Between a chiller's cross member and the electrical tray 209 above it, a support is needed that steadies two refrigerant parts and carries the tray's left side, about 20 N. An M5 stud stands up from the cross member; the tray has a 5.5 hole straight above it and is to be fixed by a nut from above. Take the stud as datum: a 6.35 copper line passes level, 33.8 to its left and 179.8 up, and a 19 mm drier 40.1 to its left and 100 up, parallel to the line. Seen from the chiller's rear, the drier's middle lies 2 beyond the stud, and both clips sit level with it. Cushioned clips hold both, and need a flat face 6.8 from the line's axis and 13.1 from the drier's, with M4 threads 15.2 below the line and 21.5 above the drier. The compressor nearby makes everything tremble. Yearly need: 1,500.

Both clips want their face 27 to the left of the stud, so one upright strip serves them. Folding its ends to the right gives a foot over the stud and a head under the tray.

The strip is 28 wide, of 1.52 galvanised steel, punched and folded. The tray's 20 N acts 26 from the strip's middle, so the bend sees 20 × 26 / (28 × 1.52² / 6) = 48 MPa, well within this steel.

Foot and head are 36 long, which leaves 9 beyond the stud's centre. The foot has a 5.5 clearance hole. The head has a 5 hole for a pressed-in M5 stud, so the tray is lowered over it and its nut goes on from above.

The clips' M4 threads are cut in extruded collars on the side away from the clips. They add 1.3 of thread to the sheet, and need no loose nuts in a cramped place.

The part in build123d (millimetres):

```python
"""Pipe post. Stands between cross member and tray, and holds the condenser line and the drier.

Drawn where it stands in the chiller: x to the right, y to the front, z up.
The cross member's stud is at x = -54.2, y = 386, and the foot rests at z = 20.
"""

from math import radians, sin
from build123d import *

X, Y, Z = Vector(1, 0, 0), Vector(0, 1, 0), Vector(0, 0, 1)
CUT = Mode.SUBTRACT
ON_FLOOR = (Align.CENTER, Align.CENTER, Align.MIN)
T = 1.21
T_BASE = 1.52
BEND = 1.5
K_BASE = BEND + T_BASE
COLLAR = 1.3
CLEAR_M5 = 5.5
Z_DECK = 20
TUBE_PITCH = 25.4
ROW_PITCH = TUBE_PITCH * sin(radians(60))
ROWS = [[(487 + ROW_PITCH * row, 22 + TUBE_PITCH * (i + row % 2 / 2)) for i in range(8)] for row in range(3)]  # y and z, from the rear row on
TIERS = [[ROWS[0][i + 1], ROWS[0][i], ROWS[1][i], ROWS[1][i + 1], ROWS[2][i + 1], ROWS[2][i]] for i in (6, 4, 2, 0)]
TUBES = [tier[k] for n, tier in enumerate(TIERS) for k in ((4, 5, 2, 3, 0, 1) if n % 2 else range(6))]  # as the refrigerant meets them
LINE_D = 6.35
TEE_STOP = 6
VALVE_STOP = 13
NIPPLE = 40
Y_COLD = 104
X_EVAP = 77
Z_EVAP_LOW = 44
X_EVAP_STOP = X_EVAP - 11
FEED_TEE = Vector(X_EVAP_STOP - NIPPLE - TEE_STOP, Y_COLD, Z_EVAP_LOW)
HOT_VALVE = FEED_TEE + Z * (TEE_STOP + NIPPLE + VALVE_STOP)
COLD_VALVE = HOT_VALVE - X * 48
SWITCH_TEE = Vector(-88, 360, TUBES[0][1])
CLIP_BAND = 0.6
CUSHION = 3
CLIP_REACH = 12
EXPANSION_D = 16
DRIER_D = 19
CLIP_WALL, CLIP_TAB = CUSHION + CLIP_BAND, 2 * CLIP_BAND
X_POST, Y_POST = SWITCH_TEE.X + LINE_D / 2 + CLIP_WALL, 388  # the face that the clips lie on, and the middle of the strip's width
DRIER = Vector(X_POST - CLIP_WALL - DRIER_D / 2, Y_POST, 120)
Y_TRAY = 170
Z_TRAY = 229
TRAY_POSTS, POST_WIDE, POST_STUD = [Pos(x, Y_TRAY + 4) for x in (-4, 109)], 28, Pos(0, 12)


def at(point, way=Z, across=None):
    """A place whose z axis points along way."""
    return Plane(Vector(point), x_dir=across, z_dir=way).location


def lift(height):
    return Pos(0, 0, height)


FOOT_STUDS, HEAD_STUDS = ([post * POST_STUD * lift(z) for post in TRAY_POSTS] + [Pos(X_POST + 27, Y_POST - 2, h - T_BASE)] for z, h in ((0, Z_DECK), (Z_TRAY - T_BASE, Z_TRAY)))  # the pipe post's last
VALVE_CLIPS = [at(valve + Z * 13, Y, -X) for valve in (COLD_VALVE, HOT_VALVE)]
LINE_CLIP = at((SWITCH_TEE.X, Y_POST, SWITCH_TEE.Z), -X, -Z)
DRIER_CLIP = at(DRIER, -X, Z)
CLIP_SCREWS = [clip * Pos(d / 2 + CLIP_REACH, 0, CLIP_TAB - d / 2 - CLIP_WALL) for clip, d in zip((*VALVE_CLIPS, LINE_CLIP, DRIER_CLIP), (EXPANSION_D, EXPANSION_D, LINE_D, DRIER_D))]


def block(a, b, mode=Mode.ADD):
    a, b = Vector(a), Vector(b)
    with Locations((a + b) / 2):
        Box(*map(abs, b - a), mode=mode)


def flange(a, b, inward, up, height, t=T):
    """A right-angle bend and its leg, along the sharp outer corner from a to b."""
    with BuildSketch(Plane(a, x_dir=inward, z_dir=inward.cross(up))) as section:
        with Locations((BEND + t, BEND + t)):
            Circle(BEND + t)
            Circle(BEND, mode=CUT)
        Rectangle(BEND + t, BEND + t, align=Align.MIN, mode=Mode.INTERSECT)
        with Locations((0, BEND + t)):
            Rectangle(t, height - BEND - t, align=Align.MIN)
    extrude(section.sketch, (Vector(b) - Vector(a)).length, dir=Vector(b) - Vector(a))


def pierce(places, d):
    with Locations(*places):
        Cylinder(d / 2, 14, mode=CUT)


def collars(places, depth, t=T):
    """Extruded M4 collars on the far face of a sheet, which lies depth under the screws' heads."""
    with Locations(*[place * lift(-depth - COLLAR) for place in places]):
        Cylinder((4 + t) / 2, COLLAR, align=ON_FLOOR)
    pierce(places, 4)


y0, y1 = Y_POST - POST_WIDE / 2, Y_POST + POST_WIDE / 2
with BuildPart() as part:
    block((X_POST, y0, Z_DECK + K_BASE), (X_POST + T_BASE, y1, Z_TRAY - K_BASE))
    for z, inward in ((Z_DECK, Z), (Z_TRAY, -Z)):
        flange((X_POST, y0, z), (X_POST, y1, z), inward, X, 36, T_BASE)
    collars(CLIP_SCREWS[2:], CLIP_TAB + T_BASE, T_BASE)
    pierce(FOOT_STUDS[2:], CLEAR_M5)
    pierce(HEAD_STUDS[2:], 5)

result = part.part
```
